- In an electric hand, this is the axle of the thumb, and it also ties the two frame plates together.
- Plates: 3 mm thick, inner faces 26 mm apart, each with a 5 mm reamed hole. An M3 flanged screw enters from either side, its head seated 1.2 mm deep in the plate.
- Thumb: two bronze bushes, 6.04 mm bore, 8 mm long over their 12 mm flanges. They start 0.1 mm from one plate's inner face and must not wander along the axle.
- Load across the axle, at the thumb: about 500 N in a full pinch, 1 kN when fingers and thumb are forced apart, and up to 2.2 kN when the thumb alone is forced open, the most with the hand nearly wide open. Only in these last two cases does the hand's safety clutch slip.
- The thumb swings 43°, many times a day. Damp can reach it.
- 100 a year.

The bronze bushes run directly on this post, so it needs a smooth surface that doesn't rust. Stainless 303 has that but is too weak, as the sum below shows, so the post is of stainless 17-4PH, aged to H1025.

The thumb's journal is 6 mm across and 8.2 mm long, which leaves the bushes 0.2 mm of end play. Beyond it the post steps up to 8 mm, and that shoulder stops the bush's flange.

The load is nearly all the pull of the grip link, on a pin that stands out of the thumb's side, 9.3 mm from one plate and 16.7 mm from the other. The far plate takes 36% of it, and at the shoulder, 17.8 mm from that plate, 1 kN bends the journal with 6.4 N m. The M3 thread's tap drill hollows it there, and the stress is about 310 MPa, where 303 bears some 240. At 2.2 kN, with the thumb alone forced open, it is 14 N m and about 680 MPa: in 303 the journal would bend before the clutch slips. Aged to H1150, 17-4PH bears some 725 MPa, which leaves only 6% for the shoulder's sharp corner; aged to H1025 it bears some 1000 MPa. The bar is bought already aged, and is turned and tapped as it comes.

Spigots of 4.98 mm locate both plates. They are 1.6 mm long, and the plate is 1.8 mm thick under the screw head, so the head clamps the plate and not the spigot. One end is turned on the bar, the other in a collet.

CAD program (OpenSCAD, mm):

```openscad
// Thumb post, of stainless 17-4PH bar aged to H1025. Z runs along the axle,
// with 0 midway between the two plates; the thumb's journal is at the lower end.

$fn = 96;

PITCH = 0.5;
GAP = 13;
SPIGOT_D = 5;
SPIGOT = 1.6;
PILLAR_THREAD = 9;
DIGIT = 6;
THUMB_Z = -11.9;

thread_d = 3;
journal_d = 6;
post_d = 8;
edge = 0.2;
proud = 0.5;

spigot_r = (SPIGOT_D - 0.02) / 2;
end = GAP + SPIGOT;
shoulder = THUMB_Z + DIGIT + 1.1;

// A shaft turned about Z, with a lead-in at each end.
module pillar() {
    rotate_extrude()
        polygon([
            [0, -end],
            [spigot_r - edge, -end],
            [spigot_r, -end + edge],
            [spigot_r, -GAP],
            [journal_d / 2, -GAP],
            [journal_d / 2, shoulder],
            [post_d / 2, shoulder],
            [post_d / 2, GAP],
            [spigot_r, GAP],
            [spigot_r, end - edge],
            [spigot_r - edge, end],
            [0, end]
        ]);
}

// A blind thread, down from z = 0; under it the tap drill goes three pitches deeper.
module tap(d, depth) {
    translate([0, 0, -depth])
        cylinder(d = d, h = depth + proud);
    translate([0, 0, -depth - 3 * PITCH])
        cylinder(d = d - PITCH, h = depth + 3 * PITCH);
}

difference() {
    pillar();
    for (side = [0, 1])
        mirror([0, 0, side])
            translate([0, 0, end])
                tap(thread_d, PILLAR_THREAD);
}
```
